- First segment of a prosthetic middle finger, 35 mm from knuckle axis to middle joint.
- Datum: knuckle axis; z to the tip, palm at -y. Both joints bend 90°.
- Knuckle: cheeks of 12.5 mm radius, 12.6 mm wide over the bushes. Its flat front face, z 0, y 6.2 to 9.3, stops the straight finger. Behind the cheeks its side walls reach down to y -11.7, and dip into this segment in a fist.
- Pivot: 4 mm steel barrel with 5.6 mm countersunk heads. The head at +x is that of an M2.5 screw; on that side the barrel's full diameter ends at x 7.5.
- Two drive links, 0.91 thick, start 2.7 mm either side of centre and pull on a 2.03 mm pin at y -8.6, z 11.8, with 170 N together at overload.
- Next segment: a fork 10.7 mm wide inside, on two bushes of 5.5 mm with 9.5 mm flanges.
- A two-strand tendon, 1.2 mm thick, crosses from behind the knuckle axis to the palm side of the middle joint, where a 6.5 mm coil spring also sits.
- Knock: 30 N sideways, 73.5 mm from the knuckle.
- 200 a year.

The tendon has to cross from back to palm inside the segment. A mould would need a slanting core for that channel besides those for the fork and the link slots, which 200 a year would not pay for, so the part is powder-printed in PA12. The pivot, pin and bush bores are reamed in line afterwards.

The fork is 13.1 mm wide inside, 0.25 mm clear of each bush. Its cheeks are 2.25 mm thick up to the pivot's head faces. A sideways knock of 2.2 N·m becomes a pair of 154 N forces on them, 14.3 mm apart between the middles of the straight bores that the barrel fills. The countersinks take 0.8 mm of the thickness, and on the screw's side the barrel ends sooner still: over the 0.95 × 4 mm of straight bore that it fills there, that is 41 MPa. Printed PA12 breaks at about 48 MPa, so the cheek holds, but with little to spare if the heads' cones carry nothing.

The drive pin is held by a boss in the middle, 5.2 mm wide, right between the links. At 170 N it bears with 170 / (5.2 × 2.03) = 16 MPa, and the pin hardly bends. Slots 1.2 mm wide give the links their way.

At the far end a 10 mm nose carries the bushes, with a drum of 4.6 mm radius for the tendon and a pocket for the spring. The back edge at the knuckle lands on the stop face.

CAD program (CadQuery, mm):

```python
"""Long proximal."""

import math
import cadquery as cq

GAP = 0.2  # round a printed piece in its pocket
LENGTH = 35  # knuckle to middle joint
LINK_PIN = (-8.6, 11.8)  # placed so that the servo's stroke gives the whole range
PIN_BOSS_R = 2.2
LINK_T = 0.91
LINK_X = 2.7
LINK_R = 2.3
LINK_SLOT_Z = 16.3
PIN_D = 2
PIN_HEAD = 4.4
PIVOT_D = 4
PIVOT_HEAD = 5.6
PRESS = 0.03
BUSH_OD = 5.5
BUSH_FLANGE = 9.5
BUSH_T = 0.75
BUSH_PROUD = 0.1
MCP_FORK = 6.55
MCP_HEAD_X = 8.8
LINK_HEAD_X = 7.9
NOSE_W = 5
KNUCKLE_R = 6.2
CHEEK_R = 12.5
NOSE_R = 6.6
FORK_R = 8.4
CHEEK_WAY = 12
PIP_DRUM = 4.6
GROOVE_W = 2
SPRING_WIRE = 0.5
SPRING_R = 3
SPRING_LEG = 9
PROXIMAL_ROOT = [(-11, -12.9, 9.3, 9, 7.6, 4.6), (0, -12.9, 9.3, 9, 7.7, 4.6), (10, -12.9, 9.3, 8.8, 7.2, 4.4)]
PROXIMAL_END = [(-10, -10.2, 9.2, 8.3, 4.9, 3.7), (-4, -8.2, 9.1, 8, 3.9, 3.5), (8, -7.6, 9, 7.8, 3.9, 3.5)]


def flow(rows, count):
    """Rows at even steps on curves that pass through the given ones without overshooting them."""
    steps = [math.hypot(b[0] - a[0], max(abs(v - u) for u, v in zip(a[1:4], b[1:4]))) for a, b in zip(rows, rows[1:])]
    rates = [[(v - u) / h for u, v in zip(a, b)] for a, b, h in zip(rows, rows[1:], steps)]
    slopes = [rates[0], *([2 * p * q / (p + q) if p * q > 0 else 0 for p, q in zip(a, b)] for a, b in zip(rates, rates[1:])), rates[-1]]
    run, out = [0], []
    for h in steps:
        run.append(run[-1] + h)
    for i in range(count):
        s = i * run[-1] / (count - 1)
        k = min(sum(r <= s for r in run), len(steps)) - 1
        t, h = (s - run[k]) / steps[k], steps[k]
        out.append([(1 + 2 * t) * (1 - t) ** 2 * a + t * (1 - t) ** 2 * h * p + t * t * (3 - 2 * t) * b + t * t * (t - 1) * h * q
                    for a, b, p, q in zip(rows[k], rows[k + 1], slopes[k], slopes[k + 1])])
    return out


def proximal_skin():
    """Flat on the palm side, barrelled at the flanks, chamfered up to a ridge on the back."""
    sections = []
    for z, y0, y1, w, flat, ridge in flow(PROXIMAL_ROOT + [(LENGTH + z, *rest) for z, *rest in PROXIMAL_END], 12):
        edges = [cq.Edge.makeLine(cq.Vector(-flat, y0, z), cq.Vector(flat, y0, z)),
                 cq.Edge.makeLine(cq.Vector(ridge, y1, z), cq.Vector(-ridge, y1, z))]
        for s in (1, -1):
            flank = [cq.Vector(s * flat, y0, z), cq.Vector(s * (w - 0.25 * (w - flat)), y0 * 0.6, z),
                     cq.Vector(s * w, 0, z), cq.Vector(s * (w - 0.9), y1 - 2.1, z)]
            edges += [cq.Edge.makeSpline(flank, parameters=[0, 1, 2.3, 3.6]),
                      cq.Edge.makeLine(flank[-1], cq.Vector(s * ridge, y1, z))]
        sections.append(cq.Wire.assembleEdges(edges))
    return cq.Workplane(obj=cq.Solid.makeLoft(sections))


def across(x0, x1, *corners):
    """Extrudes a side view (y, z) from x0 to x1."""
    return cq.Workplane("YZ", origin=(x0, 0, 0)).polyline(corners).close().extrude(x1 - x0)


def disc(x0, x1, y, z, radius):
    return cq.Workplane("YZ", origin=(x0, 0, 0)).center(y, z).circle(radius).extrude(x1 - x0)


def both_sides(body):
    return body.mirror("YZ", union=True)


def countersink(y, z, head_x, head, d):
    """A 90 degree seat for a head whose face lies at head_x, with room above it."""
    seat = cq.Solid.makeCone(head / 2, d / 2 - 0.1, (head - d) / 2 + 0.1, cq.Vector(head_x, y, z), cq.Vector(-1, 0, 0))
    return disc(head_x, head_x + 5, y, z, head / 2).union(cq.Workplane(obj=seat))


roof, reach = KNUCKLE_R + 0.4, CHEEK_R + 0.4

root = (
    cq.Workplane("YZ", origin=(-12, 0, 0))
    .moveTo(-14, 6)
    .lineTo(-14, 1)
    .lineTo(-13, 0)
    .lineTo(-13, -0.1)
    .tangentArcPoint((-4.3, -8.8), relative=False)
    .lineTo(0.1, -8.8)
    .tangentArcPoint((8.8, -0.1), relative=False)
    .lineTo(8.8, 0)
    .lineTo(12, 0)
    .lineTo(12, 6)
    .close()
    .extrude(24)
)
nose = across(-12, 12, (-14, 5), (12, 5), (12, LENGTH), (0, LENGTH), (0, LENGTH - 4), (-14, LENGTH - 4)).union(
    disc(-12, 12, 0, LENGTH, NOSE_R)
)
relief = across(
    NOSE_W, 12,
    (-15, LENGTH - FORK_R - 0.5), (0, LENGTH - FORK_R - 0.5), (0, LENGTH), (15, LENGTH), (15, 60), (-15, 60),
).union(disc(NOSE_W, 12, 0, LENGTH, FORK_R + 0.5))
fork = (
    disc(-MCP_FORK, MCP_FORK, 0, 0, reach)
    .intersect(across(-MCP_FORK, MCP_FORK, (-20, -20), (roof, -20), (roof, 20), (-20, 20)))
    .union(across(-MCP_FORK, MCP_FORK, (-20, -20), (20, -20), (20, 0), (0, 0), (0, 9), (-20, 9)))
)
cheek_way = across(LINK_X + 0.5, MCP_FORK, (-15, 8), (-15, CHEEK_WAY), (-5.5, CHEEK_WAY), (-3, CHEEK_R), (-3, 8))
link_slot = across(
    LINK_X - 0.1, LINK_X + LINK_T + GAP,
    (-15, 8), (-15, LINK_SLOT_Z), (-9, LINK_SLOT_Z), (-3, LINK_PIN[1] + LINK_R + 0.4), (-3, 8),
)

segment = (
    proximal_skin()
    .intersect(root.union(nose))
    .cut(both_sides(relief))
    .cut(fork)
    .cut(both_sides(cheek_way))  # in a fist the knuckle's side walls pass here
    .cut(both_sides(link_slot))
    .union(disc(0.1 - LINK_X, LINK_X - 0.1, *LINK_PIN, PIN_BOSS_R))
)

# Tendon channel and drum, and the spring's pocket
way = across(
    -GROOVE_W, GROOVE_W,
    (2.9, 4), (6.3, 4), (-2.3, LENGTH - 5), (-7.6, LENGTH - 2), (-7.4, LENGTH - 4.5), (-6.2, LENGTH - 7),
)
over_drum = across(
    -GROOVE_W, GROOVE_W,
    (0, LENGTH), (0, LENGTH + 8), (-9, LENGTH + 8), (-9, LENGTH - 3.6), (-3, LENGTH - 5.5),
)
pocket = across(
    -GROOVE_W, GROOVE_W,
    (-SPRING_R - 0.4, LENGTH + 8), (5.8, LENGTH + 8), (5.8, LENGTH - 1.5),
    (SPRING_R + SPRING_WIRE / 2, LENGTH - 2), (SPRING_R + SPRING_WIRE / 2, LENGTH - SPRING_LEG - 1),
    (1.4, LENGTH - SPRING_LEG - 1), (1.4, LENGTH), (-SPRING_R - 0.4, LENGTH),
).union(disc(-GROOVE_W, GROOVE_W, 0, LENGTH, SPRING_R + 0.6))
drum = disc(-GROOVE_W, GROOVE_W, 0, LENGTH, PIP_DRUM)
segment = segment.cut(way.union(over_drum).cut(drum).union(pocket))

# A bore along x with a recess for a bush's flange in each face
flange_x = NOSE_W + BUSH_PROUD - BUSH_T
segment = segment.cut(disc(-NOSE_W - 1, NOSE_W + 1, 0, LENGTH, BUSH_OD / 2)).cut(
    both_sides(disc(flange_x, flange_x + 1, 0, LENGTH, (BUSH_FLANGE + GAP) / 2))
)

# Pivot and link pin
pin_d = PIN_D - PRESS
segment = (
    segment.cut(disc(-14, 14, 0, 0, PIVOT_D / 2))
    .cut(both_sides(countersink(0, 0, MCP_HEAD_X, PIVOT_HEAD, PIVOT_D)))
    .cut(disc(-12, 12, *LINK_PIN, pin_d / 2))
    .cut(countersink(*LINK_PIN, LINK_HEAD_X, PIN_HEAD, pin_d))
)

result = segment
```
